This piece closes the mouth in the tail of a 17.35 kg robotic mower and lets a hand in to carry it. Datum: the lawn under the middle of the rear axle, x right, y forward, z up, in mm.

The tail panel is 3.5 thick. Its outer face lies at y = −143 at the hem (z = 68) and −137 at z = 131. Its opening is 351 wide at the hem and 307 at the top edge, z = 131.4, with top corners of radius 34.4. The chassis wall behind stands at y = −91.

A box on the chassis opens downward at about z = 118, and will be trimmed to your roof. Inside it spans x = ±48 and y = −113 to −92. Four fingers must rise into it and hook behind its rear wall. Lifting may also press 170 N upward on your piece there.

The chassis floor, z = 71, takes 4.2 mm thread-forming screws from below at x = −75, 0 and 75, y = −78. Sun, mud, 50,000 a year.

The piece gets knocked and handled but needn't be stiff, because the chassis box backs it where the hand pulls. That suits polypropylene, injection moulded with walls of about 3 to 4 mm. The grade must be black and UV-stabilised, since plain polypropylene turns brittle in the sun.

A shallow recess has its floor at y = −121. In it a pocket about 115 × 40 mm narrows to 97 × 22 at y = −94.5, just clear of the chassis wall. Its roof has a slot 84 mm wide for four fingers, which starts at y = −113, flush with the face they hook behind. The roof lies against the box, so an upward pull goes straight into the chassis.

The mould opens rearward. The slot's edges lean 3.5 degrees, so that the two halves can shut on each other there without a slide. The slot's rear edge at y = −113 is rounded by 1.5 mm below, since roof and slot would otherwise meet in a sharp corner of about 73 degrees, just where the fingers wrap round it with the mower's weight. The halves of the mould meet along the lowest line of this round, so any flash there must be trimmed off.

Three tongues 34 mm wide reach under the floor to the screws; only their upright holes need a slide. Two lips 24 mm wide stand up behind the panel's edge and keep the top from gaping.

The part in CadQuery (millimetres):

```python
"""Rear insert."""

import math
import cadquery as cq

WALL = 3
SHUT_OFF = 3.5  # degrees by which an edge leans where the halves of its mould shut on each other
SKIRT_Z = 68
TAIL_SEAM_Z = 172.4
FIN_X = 192.6
TAIL = [
    ((0, -143), (0, -132.5), (0, -128, 188), (0, -100, 208.5)),
    ((70, -142.6), (70, -131.7), (70, -127.2, 188), (60, -99, 209.5)),
    ((125, -141.8), (125, -130), (116, -124.7, 191), (95, -95, 214)),
    ((165, -140.8), (165, -128), (140, -121, 198), (115, -88, 222)),
    ((FIN_X, -139.8), (FIN_X, -126.5), (152, -117, 205), (126, -80, 229))]
INSERT = [(177, 62, 0), (153, 131, 34)]
INSERT_FLOOR = [(163.5, 62, 0), (145, 121, 28)]
INSERT_Y, GRIP_Y, LIP_X, LIP_Y = -121, -94.5, 45, -131.7
HANDLE_X = 48
HANDLE_Y = -113
EDGE_R = 1.5  # radius of the slot's rear edge, which the fingers wrap round
FLOOR_Z = 71
INSERT_SCREWS = [(x, -78) for x in (-75, 0, 75)]


def outline(corners, y):
    """An upright wire across the mower at y, through corners (x, z, radius)."""
    wire = cq.Wire.makePolygon([cq.Vector(x, y, z) for x, z, _ in corners], close=True)
    for x, z, radius in corners:
        if radius:
            at = cq.Vector(x, y, z)
            corner = min(wire.Vertices(), key=lambda v: (v.Center() - at).Length)
            wire = wire.fillet2D(radius, [corner])
    return wire


def oblong(u0, u1, v0, v1, r=0):
    return [(u0, v0, r), (u1, v0, r), (u1, v1, r), (u0, v1, r)]


def both_sides(half):
    return [*half, *[(-c[0], *c[1:]) for c in reversed(half)]]


def flare(first, second):
    return cq.Solid.makeLoft([first, second], True)


def prism(x0, x1, z0, z1, y0, y1, draft):
    """A bar from y0 to y1; it narrows by the draft."""
    by = abs(y1 - y0) * math.tan(math.radians(draft))
    return flare(outline(oblong(x0, x1, z0, z1), y0),
                 outline(oblong(x0 + by, x1 - by, z0 + by, z1 - by), y1))


FINE = 3  # points of a rail from one station to the next


def flowing(rows, steps, level=(True, True)):
    """Rows on curves that pass through the given ones and never overshoot. At a level end only the first number changes."""
    rates = [[(v - u) / h for u, v in zip(a, b)] for a, b, h in zip(rows, rows[1:], steps)]
    ends = [[r[0], *[0] * (len(r) - 1)] if flat else r for r, flat in zip((rates[0], rates[-1]), level)]
    slopes = [ends[0], *([2 * p * q / (p + q) if p * q > 0 else 0 for p, q in zip(a, b)] for a, b in zip(rates, rates[1:])), ends[1]]
    out = []
    for k, h in enumerate(steps):
        for t in (i / FINE for i in range(FINE)):
            out.append([(1 + 2 * t) * (1 - t) ** 2 * a + t * (1 - t) ** 2 * h * p + t * t * (3 - 2 * t) * b + t * t * (t - 1) * h * q
                        for a, b, p, q in zip(rows[k], rows[k + 1], slopes[k], slopes[k + 1])])
    return [*out, list(rows[-1])]


STEPS = [(math.dist(a[3], b[3]) + math.dist(a[2], b[2])) / 2 for a, b in zip(TAIL, TAIL[1:])]


def body():
    """The tail of the mower's body as one solid, from the skirt up to the seam."""
    knots = [0]
    for h in STEPS:
        knots += [knots[-1] + h * (i + 1) / FINE for i in range(FINE)]
    front = -70

    def section(j, z):
        rail = [tuple(p) for p in flowing([s[j] for s in TAIL], STEPS, (True, False))]
        return (
            cq.Workplane("XY", origin=(0, 0, z))
            .spline(rail, parameters=knots)
            .lineTo(FIN_X, front)
            .lineTo(0, front)
            .close()
            .val()
        )

    half = cq.Workplane(obj=flare(section(0, SKIRT_Z), section(1, TAIL_SEAM_Z)))
    return half.union(half.mirror("YZ"))


def insert_room():
    room = cq.Solid.extrudeLinear(outline(both_sides(INSERT), -110), [], cq.Vector(0, -60, 0))
    return cq.Workplane(obj=room)


def tab(x, width, y0, y1, z0, z1):
    """A level tongue on a piece that leaves its mould along y; it thins from y0 to y1."""
    return prism(x - width / 2, x + width / 2, z0, z1, y0, y1, 0.55)


def insert_tray(more):
    """The recess in the rear insert, with the grip in its floor."""
    grown = lambda half, by: both_sides([(x + by, z + by * bool(r), r and r + by) for x, z, r in half])
    grip = lambda half, z0, z1, r, y: outline(oblong(-half - more, half + more, z0 - more, z1 + more, r + more), y + more * 0.9)
    tray = flare(outline(grown(INSERT, 3.2 + more * 0.8), -145 + more),
                 outline(grown(INSERT_FLOOR, more * 0.8), INSERT_Y + more))
    return (
        cq.Workplane(obj=tray)
        .union(flare(grip(57.7, 78, 118.3, 7, INSERT_Y - 1), grip(50, 89, 115, 6, INSERT_Y + 10)))
        .union(flare(grip(50, 89, 115, 6, INSERT_Y + 10), grip(48.5, 92, 114, 5, GRIP_Y)))
    )


def finger_slot():
    """The slot in the grip's roof. It leaves a lip behind it with a round lower edge."""
    # the lip's underside is drawn 0.02 below the roof, so that the round cuts into the roof cleanly
    lip = (
        cq.Workplane("YZ", origin=(-60, 0, 0))
        .polyline([(INSERT_Y - 1, 118.28), (HANDLE_Y, 115.58), (HANDLE_Y, 130), (INSERT_Y - 1, 130)])
        .close()
        .extrude(120)
        .edges(cq.selectors.NearestToPointSelector((0, HANDLE_Y, 115.58)))
        .fillet(EDGE_R)
    )
    start = HANDLE_Y - 2 * EDGE_R
    slot = prism(6 - HANDLE_X, HANDLE_X - 6, 114, 124, start, start + 30, -SHUT_OFF)
    return cq.Workplane(obj=slot).cut(lip)


room = insert_room().union(
    cq.Workplane("XY").box(340, 35, 70, centered=False).translate((-170, -115, 60))
)

piece = (
    insert_tray(WALL)
    .cut(insert_tray(0))
    .cut(finger_slot())
    .intersect(body().intersect(room))
)

for x, y in INSERT_SCREWS:
    piece = piece.union(tab(x, 34, INSERT_Y + 1, y + 7, SKIRT_Z - 0.4, FLOOR_Z + 0.33))

piece = piece.cut(
    cq.Workplane("XY", origin=(0, 0, SKIRT_Z - 2))
    .pushPoints(INSERT_SCREWS)
    .circle(4.6 / 2)
    .extrude(FLOOR_Z - SKIRT_Z + 4)
)

# lips behind the rear panel
for x in (-LIP_X, LIP_X):
    piece = piece.union(tab(x, 24, LIP_Y, LIP_Y + 2.5, 128.4, 137))

result = piece
```
